A solenoid pulls this core 55 mm forward to kick a ball of 0.4 kg. With the core's rear end at rest as datum, the coil lies from 126 to 206 mm ahead, and its plastic bobbin, the slide bearing, has a 16.5 mm bore from 123 to 250 mm. A 16 mm acetal rod, tapped M8 to a depth of 23 mm, joins the core's front at 143 mm and carries the push on to the ball. A return spring with an inner diameter of 17.2 mm surrounds the core behind the coil. A stop collar, 5 mm thick, sits against the rear end and is held by an M6 x 16 screw. The pull peaks at 80 N; a missed shot jerks the collar with an estimated 1.7 kN. Five a year.

The core must be magnetic, straight and smooth. Bright free-cutting steel bar of 16 mm already has the diameter needed, so only its ends are worked, and it is then blackened. It runs with 0.5 mm of play in the bobbin and passes freely through the spring.

The body is 143 mm long. At rest its front stands 17 mm inside the coil, so the field has iron to pull on from the start. After 55 mm it is still 8 mm short of the coil's front.

The front carries an M8 stud, 20 mm long, with a 3.15 mm relief behind the thread so that the rod seats on the full shoulder. The push then passes face to face and not through a plastic thread.

The rear is tapped M6, 13 mm deep. The collar's screw reaches 11 mm in, and 1.7 kN over its 20 mm² is 85 MPa. Chamfers of 0.5 mm at both ends of the body ease it into the bore.

CAD program (build123d, mm):

```python
"""Kicker core."""

from build123d import *

lead_in = 0.5  # chamfer on both ends of the body
plunger_d = 16
core_front = 45
stud_d = 8
stud_l = 20
relief_d = 6.2
relief_l = 3.15
collar_t = 5
collar_thread_l = 13
buffer_t = 5
block_l = 44
castor_y = 130
coil_front = castor_y - block_l / 2
core_rear = -coil_front + buffer_t + collar_t


def turned(steps, breaks=None):
    """A body of revolution about z from (diameter, z) corners; breaks gives the chamfer at some of them."""
    with BuildSketch(Plane.XZ) as section:
        Polygon(*[(d / 2, z) for d, z in steps], align=None)
        for (d, z), size in (breaks or {}).items():
            chamfer(section.vertices().sort_by_distance((d / 2, z, 0))[0], size)
    revolve(section.sketch, Axis.Z)


core_l = core_front - core_rear

with BuildPart() as core:
    turned([(6, 0), (plunger_d, 0), (plunger_d, core_l), (relief_d, core_l), (relief_d, core_l + relief_l), (stud_d, core_l + relief_l), (stud_d, core_l + stud_l), (0, core_l + stud_l),
            (0, collar_thread_l), (6, collar_thread_l)], {(plunger_d, 0): lead_in, (plunger_d, core_l): lead_in, (stud_d, core_l + stud_l): 1})

result = core.part
```
